Design the foot of a palletising robot; we need 300 a year. Datum is the floor and the robot's upright turning axis.

On top, 346 mm up, sits a reducer's fixed carrier: face 486 across, spigot 220 x 4, eighteen M20 threads 36 deep on a 370 circle. An 8 mm dowel, pressed into the base, clocks it on the same circle, straight to the right of the axis as seen from the front. Its screws can only go in from below. Its oil drain, seen from the front 71 mm to the left of the axis and 123 behind it, must stay reachable. A stop track, 330 x 76, lies level with that face, centred 348 mm behind the axis, and pushes sideways with 65 kN. Four M10 screws, 306 x 54 apart, and two 20 mm dowels, 200 apart, hold it. The holder of a mastering gauge, 50 x 20, also stands level with that face, 179 mm to the right of the axis and 229 behind it, its broad side toward the axis, on two M8 screws 32 apart. Cables enter through an upright connector plate, 300 wide and 250 high, 400 mm behind the axis and centred 205 mm up, then rise through the middle. The connectors are sealed at the back too.

The arm tilts the base with 35 kN m in work and 80 at a stop, and twists it with 22.5. The plinth is concrete, 1100 mm square. The hall is dusty and gets hosed.

The shape is a hollow bell with a cable room, so I cast it in ductile iron and mill only the faces that mate.

The bell flares from 496 mm across under the reducer to the foot, with a wall of 22 that thickens to about 30 near the foot. At the neck 80 kN m gives 80e6 / (pi x 237^2 x 22) = 21 MPa in the plain ring, which leaves room for the rear opening. The top plate is 32 thick, with a raised ring under the screws that is spot-faced to 36, so an M20 x 70 gets 34 mm of thread.

Only four corner pads touch the floor, 951 x 962 mm over all, so the plinth need not be flat between them. Hose water can get into the cable room through the 8 mm gap there, and runs out the same way. Ten M24 bolts hold them. The left side has only four of them, on average 341 mm from the axis; if a stop lifts that side, they take about 80 / (4 x 0.682) = 29 kN each. Two reamed holes of 20 take locating pins. A rib runs from each pad into the bell. A 34 mm hole in the top plate clears the drain.

The stop track's four M10 holes lie just outside the cable housing, where they have only their ledge under them. The drill's point reaches 31 deep and would break through a ledge of 30, so the ledge is 36 thick, which leaves 5 under the point.

The model, in CadQuery:

```python
"""Base."""

import math
import cadquery as cq

SIDES = (1, -1)
LEAD_IN, CAST_EDGE = 1, 6
SEAT_PLAY = 0.04
PITCH = {3: 0.5, 4: 0.7, 5: 0.8, 6: 1, 8: 1.25, 10: 1.5, 12: 1.75, 16: 2, 20: 2.5, 24: 3}
TAP_DRILL = {3: 2.5, 4: 3.3, 5: 4.2, 6: 5, 8: 6.8, 10: 8.5, 12: 10.2, 16: 14, 20: 17.5, 24: 21}
CLEARANCE = {3: 3.4, 4: 4.5, 5: 5.5, 6: 6.6, 8: 9, 10: 11, 12: 13.5, 16: 17.5, 20: 22, 24: 25}
TOOLING_D = 9
POINT = 0.3  # a drill's point, in diameters
DOWELS = {6: 16, 8: 20, 16: 40, 20: 40}  # ISO 8734: diameter and length; half stands in each piece
FEELER = (5, 55, 1)  # of a gauge cartridge: diameter, reach from its seat, and gap at its tip until the gauge pushes it out


def polar(r, angle):
    return r * math.cos(math.radians(angle)), r * math.sin(math.radians(angle))


def ring(r, count, start=0):
    return [polar(r, start + k * 360 / count) for k in range(count)]


def grid(a, b, x=0, y=0):
    return [(x + i * a / 2, y + j * b / 2) for i in (1, -1) for j in (1, -1)]


def up(z, x=0, y=0):
    return cq.Plane((x, y, z), (1, 0, 0), (0, 0, 1))


def down(z, x=0, y=0):
    return cq.Plane((x, y, z), (1, 0, 0), (0, 0, -1))


# Reducer 1, which stands on the base
THIRDS = (0, 120, 240)
R1_CASE = 245  # radius
R1_OUTPUT = (185, 20, 36, (20, 36, 52, 68, 84, 100))  # carrier: circle's radius, thread, depth, angles between two cranks
R1_GEARS = (2.5, 66, 48)  # module, sun's teeth, planet's teeth
R1_PILOT = 110  # radius of the carrier's spigot
DRAIN_1 = polar(R1_GEARS[0] * (R1_GEARS[1] + R1_GEARS[2]) / 2, 120)
MASTER_1 = 52  # angle of the feeler: the column points straight ahead

BASE_TOP = 346
BELL = [(248, BASE_TOP), (256, 296), (262, 234), (267, 200), (287, 141), (331, 80), (375, 46), (425, 30)]  # radius, height
BELL_WALL, BASE_PLATE = 22, 36
FOOT_R, FOOT_UNDER, FOOT_TOP = 440, 8, 30
FOOT_PAD = [(153, 385), (258, 487), (477, 262), (445, 125), (375, 105), (300, 300)]
FLOOR_BOLTS, FLOOR_PIN = ((262, 420), (420, 262)), (342, 342)  # in each corner; the middle place takes a pin on the left
FOOT_RIB = (300, 440, 185, 84, 76)  # x from, x to, y, wide, top
FOOT_STUD = (456, 215, 14, 56)  # x, 25 less than its middle's y, wide, top
JUNCTION = (300, 400, 70, 16)  # connector housing at the rear: wide, face's y, underside, and two thirds of its side walls' thickness
JUNCTION_Z = 205
CARTRIDGE_HOLDER, HOLDER_SCREWS = (50, 20, 48), 32  # for mastering axis 1: wide, thick, high; its screws apart
TRACK = (330, 76, 80)
TRACK_Y = 348
TRACK_END = 24


def outline(points, radius):
    """A polygon, its corners rounded."""
    return cq.Sketch().polygon([*points, points[0]]).vertices().fillet(radius).reset()


def rod(r, z0, z1):
    return cq.Workplane(up(z0)).cylinder(z1 - z0, r, centered=(True, True, False))


def slab(points, z0, z1, plane, radius):
    """radius rounds its corners."""
    return cq.Workplane(plane).workplane(offset=z0).placeSketch(outline(points, radius)).extrude(z1 - z0)


def block(a, b, z0, z1, plane, radius, at=(0, 0)):
    corners = grid(a, b, *at)
    return slab([corners[k] for k in (0, 2, 3, 1)], z0, z1, plane, radius)


CORNERS = [(i, j) for i in SIDES for j in SIDES]
JUNCTION_FACE = cq.Plane((0, JUNCTION[1], JUNCTION_Z), (1, 0, 0), (0, 1, 0))
PANEL, PANEL_SCREWS = (JUNCTION[0], 250), [(x, y) for x in (-138, 0, 138) for y in (-113, 0, 113) if x or y]
SPOT_FACE = 2  # deep
SCREW_FACE = BASE_TOP - BASE_PLATE - SPOT_FACE
BASE_SCREWS = [polar(R1_OUTPUT[0], a + k) for k in THIRDS for a in R1_OUTPUT[3]]
FOOT_HOLES = [(i * x, j * y) for i, j in CORNERS for x, y in FLOOR_BOLTS] + [(FLOOR_PIN[0], j * FLOOR_PIN[1]) for j in SIDES]
FOOT_PINS = [(-FLOOR_PIN[0], j * FLOOR_PIN[1]) for j in SIDES]
TRACK_SPOTS = grid(TRACK[0] - TRACK_END, 54)
CARTRIDGE_R = R1_CASE + FEELER[1] + FEELER[2]
HOLDER_SEAT = cq.Plane(
    (*polar(CARTRIDGE_R - CARTRIDGE_HOLDER[1] / 2, MASTER_1), BASE_TOP),
    (*polar(1, MASTER_1 - 90), 0),
    (0, 0, 1),
)
HOLDER_SPOTS, HOLDER_LEDGE = [(s * HOLDER_SCREWS / 2, 0) for s in SIDES], (CARTRIDGE_HOLDER[0] + 6, 64, -19)  # the ledge: wide, deep, its middle's y
DRAIN_WINDOW = 34  # the drain of reducer 1 is reached through the connector plate's opening


def bell(wall=0):
    """The flared cone; with wall, the room under it."""
    top = BASE_TOP - (BASE_PLATE - 4 if wall else 4)
    points = [(r - wall, min(z, top)) for r, z in BELL[:4]]
    points += [(r - wall, z - wall * k / 3) for k, (r, z) in enumerate(BELL[4:-1], 1)]
    points += [(BELL[-1][0] - 2 * wall, -10 if wall else FOOT_TOP - 1)]
    return (
        cq.Workplane("XZ")
        .moveTo(*points[0])
        .spline(points[1:], includeCurrent=True)
        .lineTo(0, points[-1][1])
        .lineTo(0, top)
        .close()
        .revolve(360, (0, 0, 0), (0, 1, 0))
    )


def foot_rib(i, j):
    x0, x1, y, rib, top = FOOT_RIB
    levels = [
        outline([(i * a, j * y + b * half) for a, b in ((x0, 1), (end, 1), (end, -1), (x0, -1))], 10).moved(cq.Location((0, 0, z)))
        for z, end, half in ((FOOT_TOP - 4, x1 + 4, rib / 2 + 6), (top, x1 - 3, rib / 2 - 8))
    ]
    return cq.Workplane("XY").placeSketch(*levels).loft(ruled=True).faces(">Z").edges().fillet(CAST_EDGE)


def base_casting():
    wide, face, under, wall = JUNCTION
    base = rod(BELL[0][0] - 2, BASE_TOP - 10, BASE_TOP).union(bell().add(rod(FOOT_R, FOOT_UNDER, FOOT_TOP - 0.5)))

    pads = cq.Workplane("XY")
    for i, j in CORNERS:
        pads = pads.add(slab([(i * a, j * b) for a, b in FOOT_PAD], 0, FOOT_TOP, up(0), 14))
    base = base.union(pads)

    for i, j in CORNERS:
        base = base.union(foot_rib(i, j))

    studs = cq.Workplane("XY")
    for s in SIDES:
        studs = studs.add(block(FOOT_STUD[2], 40, FOOT_TOP - 2, FOOT_STUD[3], up(0), 5, (s * FOOT_STUD[0], FOOT_STUD[1] + 25)))
    base = base.union(studs)

    base = (
        base.union(block(wide, BASE_TOP - 6 - under, 150 - face, 0, JUNCTION_FACE, 12))
        .union(block(TRACK[0] + 8, TRACK[1] + 8, BASE_TOP - 36, BASE_TOP, up(0), 8, (0, TRACK_Y)))  # leaves 5 under the points of the track's M10 holes
        .union(block(*HOLDER_LEDGE[:2], -30, 0, HOLDER_SEAT, 6, (0, HOLDER_LEDGE[2])))
        .cut(bell(BELL_WALL).add(block(wide - 3 * wall, PANEL[1] - 3 * wall, 150 - face, 0, JUNCTION_FACE, 20)))
    )
    screw_land = cq.Workplane(up(SCREW_FACE)).circle(R1_OUTPUT[0] + 22).circle(R1_OUTPUT[0] - 22).extrude(8)
    r, depth = R1_PILOT + SEAT_PLAY / 2, BASE_PLATE + 10
    spigot_seat = (
        cq.Workplane("XZ", origin=(0, 0, BASE_TOP))
        .polyline([(0, 0.01), (r + LEAD_IN, 0.01), (r, -LEAD_IN), (r, -depth), (0, -depth)])
        .close()
        .revolve(360, (0, 0, 0), (0, 1, 0))
    )
    drain = cq.Workplane(up(SCREW_FACE - 10)).center(*DRAIN_1).circle(DRAIN_WINDOW / 2).extrude(BASE_TOP + 20 - SCREW_FACE)
    return base.union(screw_land).cut(spigot_seat).cut(drain)


def on(body, plane, spots):
    """Places on a plane, ready for holes in the body."""
    return body.copyWorkplane(cq.Workplane(plane)).pushPoints(spots)


def drill(body, plane, spots, d, depth, pitch=0):
    """Blind holes. Threads are plain, at their major diameter."""
    core = TAP_DRILL[d] if pitch else d
    drilled = depth + 3 * pitch
    profile = [(0, 1), (d / 2, 1), (d / 2, -depth)]
    if pitch:
        profile += [(core / 2, -depth), (core / 2, -drilled)]
    profile += [(0, -drilled - POINT * core)]
    tool = cq.Workplane("XZ").polyline(profile).close().revolve(360, (0, 0, 0), (0, 1, 0)).val()
    return on(body, plane, spots).cutEach(lambda loc: tool.moved(loc), True)


def tapped(body, plane, spots, m, depth):
    return drill(body, plane, spots, m, depth, PITCH[m])


def dowelled(body, plane, spots, d=8):
    return drill(body, plane, spots, d, DOWELS[d] / 2 + 1)


base = base_casting()

# reducer 1
base = on(base, down(SCREW_FACE), BASE_SCREWS).cboreHole(CLEARANCE[R1_OUTPUT[1]], 32, SPOT_FACE)
base = dowelled(base, up(BASE_TOP), [(R1_OUTPUT[0], 0)])

# track and cartridge holder
base = dowelled(base, up(BASE_TOP, y=TRACK_Y), [(s * 100, 0) for s in SIDES], 20)
base = tapped(base, HOLDER_SEAT, HOLDER_SPOTS, 8, 16)
base = tapped(base, up(BASE_TOP, y=TRACK_Y), TRACK_SPOTS, 10, 24)

# feet
base = on(base, up(FOOT_TOP + 1), FOOT_HOLES).cboreHole(CLEARANCE[24], 48, SPOT_FACE)
base = on(base, up(FOOT_TOP + 1), FOOT_PINS).hole(20)
base = on(base, up(FOOT_TOP + 1), ring(FOOT_R - 12, 4)).hole(TOOLING_D)

# connector panel and earth
base = tapped(base, JUNCTION_FACE, PANEL_SCREWS, 6, 14)
base = tapped(base, down(BASE_TOP - BASE_PLATE + 4, 0, 135), [(0, 0)], 6, 13)

result = base
```
